This plate closes the right flank of a 22 kg bench instrument and joins its sheet-metal pieces. From the base's front edge (y back, z up from the bench), it follows a base from z = 12 to 117, a 42° slope from (222, 168) to (318, 254), and a tower to y = 473, z = 410. M4 screws enter from inside at (60, 25), (160, 25), (250, 25), (450, 25), (200, 102), (257, 182), (305, 225), (315, 87), (435, 87), (416, 210), (416, 290) and (416, 360). A rear panel and cover are screwed to the back edge at z = 30, 155, 185 and 370, 4.5 from the inner face. Two M4 screws pass through at (377, 397) and (414, 397) to a bracket seated 10 outside the inner face. Air from two 84 x 30 ducts, centred at (70, 67) and (170, 67), must leave through finger-safe openings; each duct's 94 x 40 rim ends 5 outside the inner face and presses a gasket to 2 thick. 60 plates a year.

The back edge has to take M4 threads, which a thin sheet can't offer without extra flanges. I mill the plate from 10 mm 6061, the thickness the bracket's seat also sets.

The twelve inside threads are blind, 7.1 mm deep, so they don't break through the outer face. They sit in full-thickness strips. Between the strips, eight pockets 7 mm deep leave a 3 mm skin and take out about 44,000 mm² x 7 mm, or 0.8 kg. Their 9 mm corners suit a stout cutter.

The two front pockets also serve the air ducts. Their flat floors give a duct's gasket a seat, and four slots of 84 x 4 mm through the skin let each duct's air out while keeping fingers away.

The back-edge threads are 8 mm deep and end well short of the pockets, which stop 15 mm from that edge. The outer front edges are rounded by 2 mm, and an 8 mm chamfer runs along the tower's shoulder.

CAD program (CadQuery, mm):

```python
"""Right side, drawn lying on its inner face: x is the brief's y (back), y is its z (up from the bench), and z runs outward from the inner face."""

import math
import cadquery as cq

SIDES = (-1, 1)  # left, right
PITCH = {2: 0.4, 2.5: 0.45, 3: 0.5, 4: 0.7, 5: 0.8}  # ISO coarse threads
CLEAR = {2: 2.4, 2.5: 2.7, 3: 3.4, 4: 4.5, 5: 5.5}  # their clearance holes
EDGE = 0.5  # broken edges and lead-ins
DEPTH = 475
SIDE_T = 10
SHEET = 2  # the housing's sheet, bent at an inside radius of one thickness
BEND = 2 * SHEET  # from a flange's outside to the start of its bend
FOOT_H = 12
PLINTH_Z, PLINTH_R = 117, 8
PEG_Y = 200
PEG_Z = 102
DECK_Z = 168
CHEEK_Y, APRON_ANGLE = 222, 42
FACE_Y = 315
FACE_T = 3
TOWER_Y, REAR_Y = FACE_Y + FACE_T, DEPTH - SHEET
APRON_KNEE = DECK_Z + (TOWER_Y - CHEEK_Y) * math.tan(math.radians(APRON_ANGLE))
SHOULDER_Z, SHOULDER_C, SIDE_BLEND, SIDE_CORNER = 410, 8, 2, 6.5
TOWER_MID = (TOWER_Y + REAR_Y) / 2
VENT_L, VENT_W, VENT_ZS = 84, 4, (55, 63, 71, 79)
POCKET_DEPTH, POCKET_R = 7, 9
SIDE_POCKETS = [(22, 118, 40, 92), (122, 218, 40, 92), (236, 342, 40, 76), (352, 458, 40, 76),  # y from, to, z from, to
                (236, 318, 122, 166), (330, 458, 104, 194), (330, 402, 206, 290), (330, 402, 300, 380)]
STATION_YS = (70, 170)
BRACKET_Z = 397
BRACKET_SCREW_SPAN = 37
SHELF_Z = 100
REAR_SEAM = 170
CARRIER_Y = 403


def polar(r, angle):
    return r * math.cos(math.radians(angle)), r * math.sin(math.radians(angle))


def on_apron(run, above=0):
    """y and z of a point that lies run up the apron's slope, and above it."""
    (dy, dz), (ny, nz) = polar(run, APRON_ANGLE), polar(above, APRON_ANGLE + 90)
    return CHEEK_Y + dy + ny, DECK_Z + dz + nz


SIDE_SCREW_POINTS = {"floor": [(y, FOOT_H + 13) for y in (60, 160, 250, 450)], "pegs": [(PEG_Y, PEG_Z)],
                     "apron": [on_apron(run, -13) for run in (35, 100)], "shelf": [(y, SHELF_Z - 13) for y in (315, 435)],
                     "carrier": [(CARRIER_Y + 13, z) for z in (290, 360, 210)]}
SIDE_TAP = 7.1
HOOD_SCREW_POINTS = [(TOWER_MID + s * BRACKET_SCREW_SPAN / 2, BRACKET_Z) for s in SIDES]
REAR_SCREW_ZS, REAR_TAP = (30, REAR_SEAM - 15, REAR_SEAM + 15, 370), 8


def pilot_depth(d, depth):
    return round(depth + 1.5 * PITCH[d] + 0.1, 1)


def tap_holes(body, plane, points, d, depth):
    """Blind tapped holes along the plane's normal, with the drilled run-out under the thread."""
    holes = plane.pushPoints(points)
    thread = holes.circle(d / 2).extrude(depth)
    pilot = holes.circle((d - PITCH[d]) / 2).extrude(pilot_depth(d, depth))
    return body.cut(thread).cut(pilot)


SIDE_OUTLINE = [(0, FOOT_H, 0), (REAR_Y, FOOT_H, 0), (REAR_Y, SHOULDER_Z, 0), (TOWER_Y, SHOULDER_Z, 0),
                (TOWER_Y, APRON_KNEE, SIDE_CORNER), (CHEEK_Y, DECK_Z, BEND), (CHEEK_Y, PLINTH_Z, SIDE_CORNER),
                (0, PLINTH_Z, PLINTH_R)]
VENT_SPOTS = [(y, z) for y in STATION_YS for z in VENT_ZS]

side = cq.Workplane("XY").polyline([(x, y) for x, y, _ in SIDE_OUTLINE]).close().extrude(SIDE_T)
for x, y, radius in SIDE_OUTLINE:
    if radius:
        side = side.edges(cq.selectors.NearestToPointSelector((x, y, SIDE_T / 2))).fillet(radius)
side = side.faces(">Z").edges("not (<Y or >Y or >X)").fillet(SIDE_BLEND)

shoulder = (
    cq.Workplane("YZ", origin=(TOWER_Y, 0, 0))
    .polyline([(SHOULDER_Z, SIDE_T - SHOULDER_C), (SHOULDER_Z, SIDE_T), (SHOULDER_Z - SHOULDER_C, SIDE_T)])
    .close()
    .extrude(REAR_Y - TOWER_Y)
)
side = side.cut(shoulder)

# lightening pockets
for y0, y1, z0, z1 in SIDE_POCKETS:
    pocket = (
        cq.Workplane("XY", origin=(y0, z0, 0))
        .box(y1 - y0, z1 - z0, POCKET_DEPTH, centered=False)
        .edges("|Z")
        .fillet(POCKET_R)
    )
    side = side.cut(pocket)

side = side.cut(cq.Workplane("XY").pushPoints(VENT_SPOTS).slot2D(VENT_L, VENT_W).extrude(SIDE_T))
side = tap_holes(side, cq.Workplane("XY"), [p for points in SIDE_SCREW_POINTS.values() for p in points], 4, SIDE_TAP)
side = side.cut(cq.Workplane("XY").pushPoints(HOOD_SCREW_POINTS).circle(CLEAR[4] / 2).extrude(SIDE_T))
side = tap_holes(side, cq.Workplane("ZY", origin=(REAR_Y, 0, 0)), [(SIDE_T / 2 - EDGE, z) for z in REAR_SCREW_ZS], 4, REAR_TAP)

result = side
```
